- Links the roll motor of a drone's camera mount to its tilt motor.
- Datum: where the roll axis (fore and aft) crosses the tilt axis (sideways).
- Roll motor: its turning face is 51 mm aft. Tilt motor: its fixed back is 29.3 mm to the left.
- Both motors are 40 mm across, with three M2.5 threads on a 19 mm circle and leads through the centre; a grommet for a 9 mm hole is available.
- Roll must stop at 40° each way against a fixed 6 mm post, 24 mm from the roll axis and 11.3° left of straight up. The post reaches forward to 49 mm aft.
- A tilt stop post, tapped M3, needs a seat 22.8 mm aft of the tilt axis and 7.4 mm below it.
- The camera's back sweeps a 34 mm radius about the tilt axis.
- Load: 0.2 kg at 5 g, any direction. Salt air.
- 50 a year.

Two flat motor seats at right angles call for a bent strip. Milling an angle from solid would waste most of the block, so I laser-cut 3.04 mm 5052, which bends well at a 6 mm inside radius, and anodise it.

The worst load is 10 N sideways at 51 mm, or 0.5 N·m. Across the strip's 24 mm width and 3.04 mm thickness that gives 14 MPa. The sheet is there for a steady picture more than for strength. The aft leg's inner face lies 48 mm from the tilt axis, 14 mm clear of the camera.

Each end widens to a 40 mm disc that backs the whole motor, with a 9 mm centre hole for the grommet.

The strip's own edge is one roll stop: half its width plus the post's radius is 15 mm, which at 24 mm radius brings contact at 40°. For the other way I add an 8 mm lug, reaching 27 mm from the roll axis. It comes out of the same laser cut and costs no extra part.

The model, in build123d:

```python
"""Roll arm.

The origin is where the outer faces of the two legs would meet, at mid-width. On the drone
x points right, y up and z aft, so the datum, where the axes cross, lies at (32.34, 0, -51.04).
AFT, AHEAD and DOWN below are directions in the model, not on the drone."""

import math
from build123d import *

CLEAR = {2.5: 2.9, 3: 3.4, 4: 4.5}
GIMBAL_D = 40
GIMBAL_H = 18
GIMBAL_PCD = 19
BUSH_HOLE = 9
ARM_T = 3.04
ARM_BEND = 6
ARM_W = 24
CAMERA_ROOM = 48
CAMERA_Y = 13.7  # balances the tilt motor about the roll axis
CAMERA_W = 50
ROLL_RANGE = 40
STOP_D = 6
STOP_R = 24
ROLL_LUG_W = 8
TILT_STOP_ANGLE = -18
ROLL_STOP_ANGLE = ROLL_RANGE + math.degrees(math.asin((ARM_W + STOP_D) / 2 / STOP_R))
ROLL_LUG_ANGLE = ROLL_STOP_ANGLE + ROLL_RANGE + math.degrees(math.asin((ROLL_LUG_W + STOP_D) / 2 / STOP_R))
ROLL_REACH = CAMERA_W / 2 + GIMBAL_H + ARM_T - CAMERA_Y


def polar(r, angle):
    return r * math.cos(math.radians(angle)), r * math.sin(math.radians(angle))


def bolt_circle(d, count, start=0):
    return [polar(d / 2, start + 360 * k / count) for k in range(count)]


def angle_section(t, r, flat, drop):
    """Bent sheet with its outer faces on z = 0 and x = 0: one leg runs along +x, the other down."""
    with BuildSketch(Plane.XZ) as sketch:
        with BuildLine():
            Polyline((r + t, 0), (flat, 0), (flat, -t), (r + t, -t))
            RadiusArc((r + t, -t), (t, -r - t), -r)
            Polyline((t, -r - t), (t, -drop), (0, -drop), (0, -r - t))
            RadiusArc((0, -r - t), (r + t, 0), r + t)
        make_face()
    return sketch.sketch


def plain(at, along, d, depth, **more):
    return dict(at=list(at), along=list(along), d=d, depth=depth, **more)


def drill(holes):
    """Cuts a list of holes out of the part being built; threads stand at their major diameter."""
    for h in holes:
        with Locations(Plane(h["at"], z_dir=h["along"])):
            Cylinder(h.get("ream", h["d"]) / 2, h["depth"], align=BASE, mode=Mode.SUBTRACT)
            if "tap" in h:
                Cylinder(h["tap"] / 2, h["tap_depth"], align=BASE, mode=Mode.SUBTRACT)


BASE = (Align.CENTER, Align.CENTER, Align.MIN)
DOWN = (0, 0, -1)
AFT = (1, 0, 0)
AHEAD = (-1, 0, 0)
GIMBAL_SCREWS = bolt_circle(GIMBAL_PCD, 3)


def stop_seat(drop, angle):
    """On the inside of an arm's hanging leg, at an angle from the leg's middle line."""
    up, aside = polar(STOP_R, angle)
    return ARM_T, aside, up - drop


ROLL_STOP = stop_seat(CAMERA_ROOM + ARM_T, TILT_STOP_ANGLE)
reach = ROLL_REACH
drop = CAMERA_ROOM + ARM_T
stop = ROLL_STOP
lug = ROLL_LUG_ANGLE

with BuildPart() as arm:
    extrude(angle_section(ARM_T, ARM_BEND, reach, drop), ARM_W / 2, both=True)
    drill([plain(stop, AHEAD, CLEAR[3], ARM_T)])
    if lug:
        with BuildSketch(Plane((reach, 0, -ARM_T)).rotated((0, 0, 180 - lug))):
            with Locations(((STOP_R + STOP_D / 2) / 2, 0)):
                RectangleRounded(STOP_R + STOP_D / 2, ROLL_LUG_W, 1.5)
        extrude(amount=ARM_T)
    for plane in (Plane((reach, 0, -ARM_T)), Plane((0, 0, -drop), x_dir=DOWN, z_dir=AFT)):
        with BuildSketch(plane):
            Circle(GIMBAL_D / 2)
        extrude(amount=ARM_T)
        with BuildSketch(plane):
            Circle(BUSH_HOLE / 2)
            with Locations(*GIMBAL_SCREWS):
                Circle(CLEAR[2.5] / 2)
        extrude(amount=ARM_T, mode=Mode.SUBTRACT)

result = arm.part
```
